- Job: the top of a hanging robot's base. It ties three shoulder brackets, three frame bosses and a central drive together.
- Datum: plate centre and top face. For each of three arms, 120° apart, x runs outward and y toward its motor.
- Brackets: 10 mm thick, edge-on under the plate, from y = 37 to 47 and x = 90 to 388.
- Frame bosses: 24.5 mm spigots at 255 mm radius, 11° from each arm's line toward +y. Their feet are 39 mm across.
- Central collar: 63.5 mm spigot.
- Arms: each swings up to 55° above level about an axis at x = 310, 86 mm below the top. Near the plate its parts reach from y = -25 to y = 32, and they must pass it.
- Load: 90 kg hanging, and 300 Nm from each shoulder.
- Hosed daily, over food.
- 120 a year.

The plate has to reach out over three brackets and still let three arms swing up past it. That gives three lobes, each on the motor's side of its arm. A lobe's edge runs at y = 35. This is 3 mm clear of the arm's parts near the plate, and it leaves a 2 mm ledge beside the bracket for the weld. The lobe ends at x = 392, 4 mm past the bracket.

It is laser cut from 8 mm stainless 304, which welds to the brackets and needs no paint over food. A flat outline costs no tooling, and the large outer corners are rounded to 50 mm.

The holes are 25 mm for the bosses and 64 mm for the collar, 0.5 mm larger than the spigots, so that the pieces drop in for welding. At least 24 mm of plate remains between a boss hole and the nearest edge, enough for the 39 mm foot and its weld.

CAD program (build123d, mm):

```python
"""Base plate."""

import math
from build123d import *

ARMS = (-90, 30, 150)
PLATE_T = 8
LOBE_X, LOBE_Y, LOBE_SIDE, LOBE_CUT, LOBE_R = 392, 229, 35, 123, 50
BOSS_CIRCLE = 510
BOSS_TURN = 11
BOSS_HOLE = 25
COLLAR_HOLE = 64


def polar(r, angle):
    return r * math.cos(math.radians(angle)), r * math.sin(math.radians(angle))


def turned_by(corners, angles):
    """The corners repeated about the origin."""
    return [(*tuple(Vector(c[:2]).rotate(Axis.Z, a))[:2], *c[2:]) for a in angles for c in corners]


def outline(corners, plane=Plane.XZ):
    """A closed sketch through corners (a, b). A third number chamfers that corner, or rounds it if negative."""
    with BuildSketch(plane) as sketch:
        Polygon(*[c[:2] for c in corners], align=None)
        for a, b, size in (c for c in corners if len(c) > 2):
            corner = sketch.vertices().sort_by_distance((a, b, 0))[0]
            chamfer(corner, size) if size > 0 else fillet(corner, -size)
    return sketch.sketch


BOSSES = [polar(BOSS_CIRCLE / 2, a + BOSS_TURN) for a in ARMS]

notch = (LOBE_Y + LOBE_SIDE / 2) / math.cos(math.radians(30))
lobe = [(notch, LOBE_SIDE, -4), (LOBE_X, LOBE_SIDE, -3), (LOBE_X, LOBE_Y - LOBE_CUT, -LOBE_R), (LOBE_X - LOBE_CUT, LOBE_Y, -LOBE_R)]
with BuildPart() as plate:
    extrude(outline(turned_by(lobe, ARMS), Plane.XY), PLATE_T, dir=(0, 0, -1))
    Hole(COLLAR_HOLE / 2)
    with Locations(*BOSSES):
        Hole(BOSS_HOLE / 2)

result = plate.part
```
